A slotted steel cable duct on a 19-inch rack needs a front that hides its cords and pulls off by hand, without tools, at 50 N or less. Take the middle of the duct's rear face as datum, with x along the rack and y forward.

The duct is 482.6 mm wide and ends in flat lips at y = 85. Its top and bottom walls lean inward by 1.45 degrees each and stand 39.5 mm apart over their outsides at y = 79 once the cover holds them. They are formed 0.4 mm further out a side, so that they press on the cover at the seats; between the catch points they may stay that far out. Cord slots end at y = 74 and must stay clear; the narrow gates in front of them should be closed off.

Each wall has two oblong seats in its outside, centred at x = ±188, y = 79: 10 mm along x, 5 mm along y, 0.8 mm deep, with 45 degree sides. With the cover on, the walls can spring inward there by 2.2 mm more without harm.

Overall height is 43.65 mm at most with finish, and nothing may pass y = 100. Indoor use. We need 20,000 a year.

Since the duct's walls do the springing, this part can be a plain stiff channel: 1.2 mm DC01, embossed, cut off and folded in one die, then powder coated.

It is 43.5 mm high, which leaves 0.15 mm for the coat. Its face lies on the lips at y = 85. The flanges are 11.5 mm deep and end at y = 74.7, so they close the gates and leave the slots free. Their inner faces are 41.1 mm apart and clear even the walls that stand further out.

At the seats the gap to the wall is 0.8 mm and the seat is another 0.8 mm deep, so the four dimples are 1.6 mm high. They are 5 mm across with 45 degree sides, which cam the walls inward both on and off; no release is needed. I set them at y = 79.8, where the crown stands at the foot of the seat's front slope. That leaves 2.6 mm of flat metal to the flange's edge. The free corners, which hands meet, are cut off by 1 mm.

CAD program (OpenSCAD, mm):

```openscad
// Cover. Origin: the middle of the duct's rear face, with y forward and z up.

$fn = 96;

WIDTH = 482.6;
HEIGHT = 43.5; // of web and cover alike: with the coat, both stay within the standard's 43.65
SHEET = 1.2;
BEND_R = 1;
CORNER = 1; // off the free corners of lips and flanges, which cords and hands meet
DEPTH = 85;
FLANGE = 11.5; // leaves two thicknesses of flat metal beside the dimples
CATCH_PITCH = 376;
DIMPLE_D = 5;
DIMPLE_H = 1.6;
SEAT = [10, 5]; // oblong, for the pitch error between two dies and for a cover that is put on aside
SEAT_H = 0.8;
SEAT_Y = 79; // a sheet's thickness clear of the lip's bend

COVER_FACE = DEPTH + SHEET;
CROWN = DIMPLE_D - 2 * DIMPLE_H; // the dimple's crown is flat
FLOOR = [for (size = SEAT) size - 2 * SEAT_H];
DIMPLE_Y = SEAT_Y + (FLOOR[1] - CROWN) / 2; // at the foot of the seat's front slope

eps = 0.01;

// Places along x, centred on the panel.
function row(count, pitch) = [for (i = [0 : count - 1]) (i - (count - 1) / 2) * pitch];

// What the cover's embossing punch raises from z = 0, with a short root below.
module dimple_shape() {
    rotate_extrude()
        polygon([
            [0, -eps],
            [DIMPLE_D / 2, -eps],
            [DIMPLE_D / 2, 0],
            [CROWN / 2, DIMPLE_H],
            [0, DIMPLE_H]
        ]);
}

// Four places on the outside of a channel of that height, each with z pointing into the metal.
module catch_planes(y, height) {
    for (x = row(2, CATCH_PITCH), side = [-1, 1])
        translate([x, y, side * height / 2])
            rotate([side > 0 ? 180 : 0, 0, 0])
                children();
}

// Section in y and z that ends at y = front, where its two corners are round.
module section(front, depth, height, r) {
    hull() {
        translate([front - depth, -height / 2])
            square([depth - r, height]);
        for (side = [-1, 1])
            translate([front - r, side * (height / 2 - r)])
                circle(r);
    }
}

// Face and two flanges
module channel() {
    difference() {
        rotate([90, 0, 90])
            linear_extrude(WIDTH, center = true)
                difference() {
                    section(COVER_FACE, FLANGE, HEIGHT, BEND_R + SHEET);
                    section(COVER_FACE - SHEET, 2 * FLANGE, HEIGHT - 2 * SHEET, BEND_R);
                }
        for (side = [-1, 1])
            translate([side * WIDTH / 2, COVER_FACE - FLANGE, 0])
                cylinder(r = CORNER, h = HEIGHT + 2 * eps, center = true, $fn = 4);
    }
}

module cover() {
    difference() {
        union() {
            channel();
            // Catch dimples
            catch_planes(DIMPLE_Y, HEIGHT)
                translate([0, 0, SHEET])
                    dimple_shape();
        }
        catch_planes(DIMPLE_Y, HEIGHT)
            dimple_shape();
    }
}

cover();
```
